The mower's front casters are wheels of 88 mm diameter, each made of two halves. The inner half has the bearings; you design the outer one that closes it. Distances are from the wheel's mid-plane, where the halves meet.

The inner half has a lip 2 mm high across that plane, 42 mm in outside radius. Three bosses on a radius of 23 end 14.5 mm into your side and take 3.9 x 13 screws with heads 7.4 wide and 3.2 high. On the axle, a screw head of 4 mm radius reaches out to 18.6 and must not rub. The inner half's running surface is 23 mm wide and has 16 evenly spaced cross grooves, 2.3 mm wide at the mid-plane and 2.7 where they run out, 10 mm from it. One of the bosses stands midway between two grooves. Yours should match.

When someone lifts the mower's tail, a caster carries 41 N. It rolls through wet grass, sand and over paving. 100,000 a year.

Rolling on paving and 41 N of load call for something stiff and hard-wearing that does not mind water, so this half is moulded in PP-GF30 with walls of about 3 mm.

At the mid-plane a recess of 42.2 mm radius and 2.2 depth takes the other half's lip and centres the two with 0.2 mm to spare. The running surface curves away to the side at 23 mm, and its 16 grooves continue those of the inner half in one of the three positions that the screws allow. In the other two they are a third of a pitch off, nearly 6 mm, so the grooves are lined up by eye before the screws go in.

The side is dished by 2 mm near its edge but rises again to the full 23 mm in the middle. A flat floor at 21 would put its inner face at 18, into the axle's screw head at 18.6. The rise leaves about 1 mm.

Three wells, 9 mm wide, bring the screw seats in to 17.5 mm from the mid-plane, 3 mm above the bosses. The heads end just under 1 mm below the dished surface, so they do not catch on stones and kerbs.

The model, in CadQuery:

```python
"""Caster cap."""

import math
import cadquery as cq

DRAFT = 1.0
WALL = 3.0
CLEAR = 4.3
CASTER_R = 44
CASTER_HALF = 23
CASTER_SCREW_R = 23
CASTER_DISH, CASTER_GROOVES, CASTER_SCREW_SEAT = (35, 32.5, 2), 16, 5.5  # in the cap's side: radius of rim and floor, depth


def lean(height, draft=DRAFT):
    return height * math.tan(math.radians(draft))


def half_section(*corners):
    """The sketch of a round piece: corners (r, z) or (r, z, radius)."""
    points = [c[:2] for c in corners]
    sketch = cq.Sketch().polygon(points + points[:1])
    for c in corners:
        if len(c) > 2:
            sketch = sketch.reset().vertices(cq.NearestToPointSelector((c[0], c[1], 0))).fillet(c[2])
    return sketch.reset()


def peg(d, root, tip, draft=DRAFT / 2 + 0.1):
    """Drafted bosses or core pins at the three screws, d across at their tips."""
    return (
        cq.Workplane("XY", origin=(0, 0, root))
        .polarArray(CASTER_SCREW_R, 90, 360, 3)
        .circle(d / 2 + lean(tip - root, draft))
        .extrude(tip - root, taper=draft)
    )


def caster_tread(way, depth=0):
    """Half of the tread's section, from the middle to the side."""
    return [(CASTER_R - 0.6 - depth, way * (11 - depth / 5), 24 - depth), (CASTER_R - 6 - depth * 0.6, way * (CASTER_HALF - depth), 4.5 - depth)]


side, (rim_r, floor_r, depth) = -CASTER_HALF, CASTER_DISH
seat = side + CASTER_SCREW_SEAT

section = half_section(
    (CASTER_R, 0),
    *caster_tread(-1),
    (rim_r - 0.6, side),
    (floor_r, side + depth, 2),
    (3, side),
    (0, side),
    (0, side + WALL),
    (floor_r + 1, side + depth + WALL),
    (CASTER_R - 7, side + depth + WALL),
    caster_tread(-1, WALL)[0],
    (CASTER_R - 3, -2.2),
    (CASTER_R - 1.8, -2.2),
    (CASTER_R - 1.8, 0),
)
cap = cq.Workplane("XZ").placeSketch(section).revolve(360, (0, 0, 0), (0, 1, 0))

# wells for the three screws
screw_holes = (
    cq.Workplane("XY", origin=(0, 0, side))
    .polarArray(CASTER_SCREW_R, 90, 360, 3)
    .circle(CLEAR / 2)
    .extrude(CASTER_SCREW_SEAT + WALL)
)
cap = cap.union(peg(13, side + WALL, seat + WALL)).cut(peg(9, side, seat)).cut(screw_holes)

# grooves across the tread
groove_in, groove_out = CASTER_R - 0.9, CASTER_R + 2
grooves = (
    cq.Workplane("XY", origin=(0, 0, -14))
    .polarArray((groove_in + groove_out) / 2, 180 / CASTER_GROOVES, 360, CASTER_GROOVES)
    .rect(groove_out - groove_in, 2.8)
    .extrude(14, taper=DRAFT)
)
result = cap.cut(grooves)
```
